This plate sits in a drone controller's phone clamp and carries a ball head with a 1 kg screen. The clamp grips it by its ends and takes 130 to 170 mm long, up to 85 mm wide and 10 mm thick, with a flat back. The head's flat round foot is 36 mm across and is held from below by one 1/4-20 countersunk screw, 15.9 mm long, with an 82 degree head 13.5 mm across. The foot's thread is 11.6 mm deep.

On the centre line, clear of the foot, a tripod needs a 1/4-20 socket with at least four turns. The screen's 10 N can act sideways 116 mm above the foot's seat. Mass is limited to 90 g, for outdoor use, 1,500 a year.

A solid 146 × 60.5 × 6 mm plate would weigh 143 g, so this one is a skeleton: two end bars, a 42 mm seat, a 19 mm bridge and ribs, at about 70 g by estimate. It is 6061-T6, milled from flat bar and anodised.

Seat and bridge are 6 mm thick, which gives the tripod thread 4.7 turns and leaves 2 mm of plain hole above the screw's countersink. The screw then reaches 10 mm into the foot.

The diagonal ribs are 3 mm wide and the rear ones 2.5 mm. With half the screen's weight, the sideways load puts about 13 N on one end; one diagonal and one rear rib alone would see about 50 MPa, against a yield of 240. Pockets 4.5 mm deep under the end bars save 11 g. Inside corners of the windows have a radius of at least 2.5 mm, so a 4 mm cutter can finish them. The front tab is undercut from below.

The part in FreeCAD (millimetres):

```python
"""Plate."""

import FreeCAD as App
import Part
from FreeCAD import Vector
from math import atan2, cos, degrees, hypot, radians, sin, sqrt, tan

UNC_D = 6.35
LEDGE_Z, RIB_Z, BAR_Z, RIM_Z = 4, 5.2, 6, 7.5
END_X, SIDE_Y, LEDGE_Y = 73, 28.5, -32
TAB_X, TAB_Y, NOSE_X, NOSE_Y, RAIL_X, RAIL_Y = 29, -39.5, 36.5, -35, 35, -33
BAR_X, BAR_Y, SHELF_X = 60.5, -17, 49.5  # inner edges of the end bar, and its step down to the rib
GUSSET_X, GUSSET_Y = 44, 10  # where the gusset meets the rear edge and the end bar
FRONT_PAD_X, FRONT_PAD_Y, REAR_PAD_X = 58, -18.5, 57
SEAT_Y, SEAT_D, BRIDGE_W, CREASE_Y, TRIPOD_Y = 13, 42, 19, -21, -16.5
RIB_W, RIB_ANGLE, REAR_RIB_W = 3, 38.5, 2.5
RIB_FROM, RIB_TO, REAR_RIB_FROM, REAR_RIB_TO, BAR_EDGE_FROM, INNER_EDGE_FROM = 24, (53, 48), 23, 41, 62, 59  # ends of the stopped chamfers
RIB_CHAMFER, RIM_CHAMFER, EDGE, V_OFFSET = 0.8, 0.6, 0.3, 0.5
CORNER_R, WINDOW_R, BLEND_R, PAD_R, PAD_TIP_R = 4, 2.5, 5.5, 2, 0.6
POCKET_W, POCKET_L, POCKET_DEPTH = 9, 52, 4.5  # lightening under the end bars
SINK_D, SINK_ANGLE, CLEAR_D = 13.6, 82, 6.6
SLOPE_Y = RAIL_Y + WINDOW_R  # the slope ends before the window corners


def seat_reach(offset):
    """How far a line that passes the seat's centre at offset runs to the seat's edge."""
    return sqrt((SEAT_D / 2) ** 2 - offset**2)


def seat_arc(*ends):
    """The seat's edge between two points, on a circle that starts at the bridge."""
    start, end = sorted(degrees(atan2(x, SEAT_Y - y)) % 360 for x, y in ends)
    arc = Part.makeCircle(SEAT_D / 2, Vector(0, 0, 0), Vector(0, 0, 1), start, end)
    arc.Placement = App.Placement(Vector(0, SEAT_Y, 0), App.Rotation(Vector(0, 0, 1), -90))
    return arc


def prism(corners, bottom, top, on_seat=False):
    """A prism from corners (x, y) or (x, y, radius), closed by a line or by the seat's edge."""
    points = [Vector(c[0], c[1], 0) for c in corners]
    if on_seat:
        arc = seat_arc(corners[0][:2], corners[-1][:2])
        wire = Part.Wire([*Part.makePolygon(points).Edges, arc])
    else:
        wire = Part.makePolygon(points + points[:1])
    shape = Part.Face(wire).extrude(Vector(0, 0, top - bottom))
    for x, y, radius in (c for c in corners if len(c) == 3):
        upright = [e for e in shape.Edges if all(hypot(v.X - x, v.Y - y) < 0.001 for v in e.Vertexes)]
        shape = shape.makeFillet(radius, upright)
    return shape.translated(Vector(0, 0, bottom))


def slot(centre, length, width, angle, height):
    """A slot with round ends, length overall, that rises from its centre."""
    r = width / 2
    x = length / 2 - r
    wire = Part.Wire([
        Part.makeLine(Vector(-x, -r, 0), Vector(x, -r, 0)),
        Part.Arc(Vector(x, -r, 0), Vector(x + r, 0, 0), Vector(x, r, 0)).toShape(),
        Part.makeLine(Vector(x, r, 0), Vector(-x, r, 0)),
        Part.Arc(Vector(-x, r, 0), Vector(-x - r, 0, 0), Vector(-x, -r, 0)).toShape(),
    ])
    shape = Part.Face(wire).extrude(Vector(0, 0, height))
    shape.Placement = App.Placement(centre, App.Rotation(Vector(0, 0, 1), angle))
    return shape


def edges_above(shape, z):
    """The edges that lie wholly above z."""
    return [e for e in shape.Edges if e.BoundBox.ZMin > z + 0.01]


def mirrored(half):
    return [(-x, *rest) for x, *rest in reversed(half)]


def both_sides(half):
    return mirrored(half) + half


def flank(x, y, to_y):
    """The point at to_y on the 45 degree line through x, y."""
    return x + to_y - y, to_y


def on_rib(along, across):
    a = radians(RIB_ANGLE)
    return along * cos(a) + across * sin(a), SEAT_Y - along * sin(a) + across * cos(a)


def rib_meets(across, x, y, angle):
    """The point where a side of the rib meets the line through x, y at angle."""
    x0, y0 = on_rib(0, across)
    a = radians(angle)
    along = ((x - x0) * sin(a) - (y - y0) * cos(a)) / sin(radians(RIB_ANGLE) + a)
    return on_rib(along, across)


def on_gusset(y):
    return GUSSET_X + (BAR_X - GUSSET_X) * (SIDE_Y - y) / (SIDE_Y - GUSSET_Y), y


TAB = [(TAB_X, TAB_Y, WINDOW_R), (*flank(TAB_X, TAB_Y, NOSE_Y), PAD_R)]


def plate_outline(front_y):
    half = [(NOSE_X, NOSE_Y, CORNER_R), (*flank(NOSE_X, NOSE_Y, front_y), BLEND_R), (END_X, front_y, CORNER_R), (END_X, SIDE_Y, CORNER_R),
            (seat_reach(SIDE_Y - SEAT_Y), SIDE_Y, BLEND_R)]
    return both_sides(half)  # closed by the seat's rear


def spine_outline():
    """Seat, bridge, and the front rim with its tab and pads."""
    half = [*TAB, (NOSE_X, NOSE_Y, CORNER_R), (*flank(NOSE_X, NOSE_Y, -SIDE_Y), BLEND_R),
            (FRONT_PAD_X, -SIDE_Y), (FRONT_PAD_X, FRONT_PAD_Y, PAD_R), (*flank(RAIL_X, RAIL_Y, FRONT_PAD_Y), PAD_R),
            (RAIL_X, RAIL_Y, BLEND_R), (BRIDGE_W / 2, RAIL_Y, WINDOW_R), (BRIDGE_W / 2, SEAT_Y - seat_reach(BRIDGE_W / 2), WINDOW_R)]
    return both_sides(half)


def window_outlines():
    """The front and the rear window of both halves."""
    side = RIB_W / 2
    rear_y = SIDE_Y - REAR_RIB_W
    front = [(BRIDGE_W / 2, SEAT_Y - seat_reach(BRIDGE_W / 2), WINDOW_R), (BRIDGE_W / 2, RAIL_Y, WINDOW_R), (RAIL_X, RAIL_Y, BLEND_R),
             (*rib_meets(-side, RAIL_X, RAIL_Y, 45), CORNER_R), (*on_rib(seat_reach(side), -side), WINDOW_R)]
    rear = [(*on_rib(seat_reach(side), side), WINDOW_R), (*rib_meets(side, 0, BAR_Y, 0), BLEND_R), (BAR_X, BAR_Y, WINDOW_R),
            (BAR_X, GUSSET_Y, BLEND_R), (*on_gusset(rear_y), WINDOW_R), (seat_reach(rear_y - SEAT_Y), rear_y, WINDOW_R)]
    return [front, mirrored(front), rear, mirrored(rear)]


def bar_corners():
    """What stands over the ribs at the right end."""
    return [flank(SHELF_X, BAR_Y, -SIDE_Y), (END_X, -SIDE_Y), (END_X, SIDE_Y), (GUSSET_X, SIDE_Y), on_gusset(SEAT_Y), (SHELF_X, BAR_Y)]


def rear_pad_outline():
    tip_y = SIDE_Y - (SIDE_Y - GUSSET_Y) * (REAR_PAD_X - GUSSET_X) / (BAR_X - GUSSET_X)
    return [(GUSSET_X, SIDE_Y, PAD_TIP_R), (REAR_PAD_X, tip_y, PAD_TIP_R), (REAR_PAD_X, SIDE_Y, PAD_TIP_R)]


def rib_chamfer_lines():
    """Centre lines of the V cuts that chamfer the right half's ribs."""
    off = RIB_W / 2 + V_OFFSET
    return [*((on_rib(RIB_FROM, across), on_rib(to, across)) for across, to in zip((-off, off), RIB_TO)),
            *(((REAR_RIB_FROM, y), (REAR_RIB_TO, y)) for y in (SIDE_Y - REAR_RIB_W - V_OFFSET, SIDE_Y + V_OFFSET))]


windows = [prism(outline, 0, BAR_Z, on_seat=True) for outline in window_outlines()]

# the bridge slopes down from the rim to the seat
slope_x = SEAT_D / 2 + 1
slope = Part.Face(Part.makePolygon([
    Vector(-slope_x, SLOPE_Y, RIM_Z), Vector(-slope_x, CREASE_Y, BAR_Z), Vector(-slope_x, END_X, BAR_Z),
    Vector(-slope_x, END_X, RIM_Z), Vector(-slope_x, SLOPE_Y, RIM_Z),
])).extrude(Vector(2 * slope_x, 0, 0))
spine = prism(spine_outline(), RIB_Z, RIM_Z, on_seat=True).cut(slope)
rim_edges = [
    e for e in edges_above(spine, RIB_Z)
    if abs(e.CenterOfMass.x) > 1 or not RAIL_Y - 1 < e.CenterOfMass.y < 0
]
spine = spine.makeChamfer(RIM_CHAMFER, rim_edges)

plan = (
    prism(plate_outline(-SIDE_Y), RIB_Z, BAR_Z, on_seat=True)
    .common(prism(bar_corners(), RIB_Z, BAR_Z))
    .cut(windows)
    .removeSplitter()
)
# the chamfers stop short of the pads
unchamfered = [
    (0, -END_X), (BAR_EDGE_FROM, -END_X), (BAR_EDGE_FROM, FRONT_PAD_Y), (INNER_EDGE_FROM, FRONT_PAD_Y),
    (INNER_EDGE_FROM, -FRONT_PAD_Y), (BAR_EDGE_FROM, -FRONT_PAD_Y), (BAR_EDGE_FROM, END_X), (0, END_X),
]
rear_pad = prism(rear_pad_outline(), BAR_Z, RIM_Z)
rear_pad = rear_pad.makeChamfer(EDGE, edges_above(rear_pad, BAR_Z))
bar = (
    plan.makeChamfer(EDGE, [e for e in edges_above(plan, RIB_Z) if e.BoundBox.XMax > INNER_EDGE_FROM])
    .fuse(plan.common(prism(unchamfered, RIB_Z, BAR_Z)))
    .fuse(rear_pad)
    .removeSplitter()
)

vees = []
for (ax, ay), (bx, by) in rib_chamfer_lines():
    width = 2 * (RIB_CHAMFER + V_OFFSET)
    vee = slot(
        Vector((ax + bx) / 2, (ay + by) / 2, -V_OFFSET / 2),
        hypot(bx - ax, by - ay) + width, width, degrees(atan2(by - ay, bx - ax)),
        RIB_CHAMFER + V_OFFSET,
    )
    vees.append(vee.makeChamfer(RIB_CHAMFER + V_OFFSET / 2, edges_above(vee, -V_OFFSET / 2)))
vees += [vee.mirror(Vector(0, 0, 0), Vector(1, 0, 0)) for vee in vees]
vees += [vee.mirror(Vector(0, 0, RIB_Z / 2), Vector(0, 0, 1)) for vee in vees]

pocket_x = (BAR_X + END_X) / 2
pockets = [slot(Vector(x, 0, 0), POCKET_L, POCKET_W, 90, POCKET_DEPTH) for x in (-pocket_x, pocket_x)]

plate = (
    prism(plate_outline(LEDGE_Y), 0, LEDGE_Z, on_seat=True)
    .fuse(prism(plate_outline(-SIDE_Y), LEDGE_Z, RIB_Z, on_seat=True))
    .cut(windows)
)
plate = (
    plate.makeChamfer(EDGE, [e for e in plate.Edges if e.BoundBox.ZMax < 0.01])
    .cut(vees)
    .multiFuse([spine, bar, bar.mirror(Vector(0, 0, 0), Vector(1, 0, 0))])
    .cut(pockets)
)
# tripod socket, 1/4-20 UNC
plate = plate.cut(Part.makeCylinder(UNC_D / 2, RIM_Z, Vector(0, TRIPOD_Y, 0)))
underside = Vector(0, SEAT_Y, 0)
sink_depth = SINK_D / 2 / tan(radians(SINK_ANGLE / 2))
plate = plate.cut(Part.makeCylinder(CLEAR_D / 2, RIM_Z, underside))
plate = plate.cut(Part.makeCone(SINK_D / 2, 0, sink_depth, underside))

result = plate.removeSplitter()
Part.show(result)
```
